On each side of a sealed lift housing, a removable part must carry the 15 mm arm shaft in a 15 × 24 × 5 ball bearing and hold a 15 × 24 × 5 lip seal against 10 m of water. The housing wall is 5.5 mm thick with a 30 mm bore, and the arm turns 8 mm outside the wall with a 2 mm washer against this part; a 5 mm stop pin, 16.5 mm forward of the shaft and 14.6 mm above it on both flanks, enters the arm by 4 mm and can take 1 kN, which the bearing also feels. The room is 60 × 60 mm around the shaft, and 300 are needed a year.

The bearing and seal need coaxial seats, and the pin needs a firm root. A plate milled from 6061-T6 bar gives both, with the seats bored.

The plate is 46 × 54 mm and 6 mm thick, which with the washer fills the 8 mm to the arm. A 29.94 mm spigot, 5.5 mm long, centres it in the wall. The bearing enters from the inner end and the seal from outside. A 1.5 mm web with a 20 mm hole separates them and backs the seal against water pressure.

A face groove for an O-ring surrounds the spigot. Four M3 screws sit outside it, in counterbores that keep their heads clear of the arm. Their threaded holes go through the wall into the sealed room, so the screws must go in with thread sealant.

There are two pin holes, mirrored about the vertical. Only the forward one is used, so one part serves both flanks. Both lie 1 mm outside the O-ring groove. At 1 kN the pin presses on the hole with a mean 1000 / (5 × 6) = 33 MPa, before bending is added. The arm loads the pin 7 mm from the middle of the hole's depth, which raises this at the hole's mouth to 33.3 × (1 + 6 × 7 / 6) = 267 MPa. That is only just under the 276 MPa at which 6061-T6 yields.

The model, in FreeCAD:

```python
"""Bearing plate, drawn flat: the origin is on the shaft's axis at the wall's outer face, z points outward and y up."""

import math
import FreeCAD as App
import Part
from FreeCAD import Vector

ARM_LEAN = 12.5
LIFT_TRAVEL = 72
HOOD_HALF = 20
ROOM_HALF = 14.5
PLATE_W, PLATE_H, PLATE_T = 46, 54, 6
PLATE_SCREWS = [(x, y) for x in (-18, 18) for y in (-22, 22)]
STOP_R = 22
STOP_D = 5
CLEAR = {1.6: 1.8, 2: 2.4, 2.5: 2.9, 3: 3.4, 4: 4.5, 5: 5.5, 6: 6.6, 8: 9}  # ISO 273
HEAD = {2: 3.8, 2.5: 4.5, 3: 5.5, 4: 7, 5: 8.5, 6: 10, 8: 13}  # ISO 4762
DOWN = Vector(0, 0, -1)
UP = Vector(0, 0, 1)
SIDES = (-1, 1)


def bore(place, d, depth, lead=0, out=UP):
    """A flat-bottomed seat, with a lead-in chamfer."""
    seat = Part.makeCylinder(d / 2, depth - lead, place - out * lead, -out)
    if lead:
        seat = seat.fuse(Part.makeCone(d / 2 + lead, d / 2, lead, place, -out))
    return seat


def counterbore(place, m, sunk, depth):
    """For ISO 4762."""
    r, top = CLEAR[m] / 2, math.ceil(HEAD[m] * 2 + 1) / 4
    head = Part.makeCylinder(top, sunk, place, DOWN)
    return head.fuse(Part.makeCylinder(r, depth - sunk, place + DOWN * sunk, DOWN))


def rounded(w, h, t, r):
    block = Part.makeBox(w, h, t, Vector(-w / 2, -h / 2, 0))
    corners = [e for e in block.Edges if e.BoundBox.ZLength > t / 2]
    return block.makeFillet(r, corners)


STOP_ANGLES = [math.radians(90 + s * (ARM_LEAN + LIFT_TRAVEL / 2)) for s in SIDES]
STOP_PINS = [(STOP_R * math.cos(a), STOP_R * math.sin(a)) for a in STOP_ANGLES]  # the front one of the two takes the pin


def make_bearing_plate():
    inside = ROOM_HALF - HOOD_HALF
    plate = rounded(PLATE_W, PLATE_H, PLATE_T, 5)
    plate = plate.makeFillet(1, [e for e in plate.Edges if e.CenterOfMass.z > PLATE_T - 0.01])

    spigot_end = Part.makeCone(14.5, 14.97, 0.47, Vector(0, 0, inside))
    spigot = Part.makeCylinder(14.97, -inside - 0.47, Vector(0, 0, inside + 0.47))
    plate = plate.fuse(spigot).fuse(spigot_end).removeSplitter()

    groove = Part.makeCylinder(18.5, 1.15).cut(Part.makeCylinder(16.5, 1.15))
    plate = plate.cut(groove)

    plate = plate.cut(bore(Vector(0, 0, inside), 24, 5, 0.3, DOWN))
    plate = plate.cut(bore(Vector(0, 0, PLATE_T), 24, 5, 0.3))
    plate = plate.cut(bore(Vector(0, 0, PLATE_T), 20, 12))
    for x, y in PLATE_SCREWS:
        plate = plate.cut(counterbore(Vector(x, y, PLATE_T), 3, 3, PLATE_T))
    for x, y in STOP_PINS:
        plate = plate.cut(bore(Vector(x, y, PLATE_T), STOP_D, PLATE_T))
    return plate.removeSplitter()


result = make_bearing_plate()
Part.show(result)
```
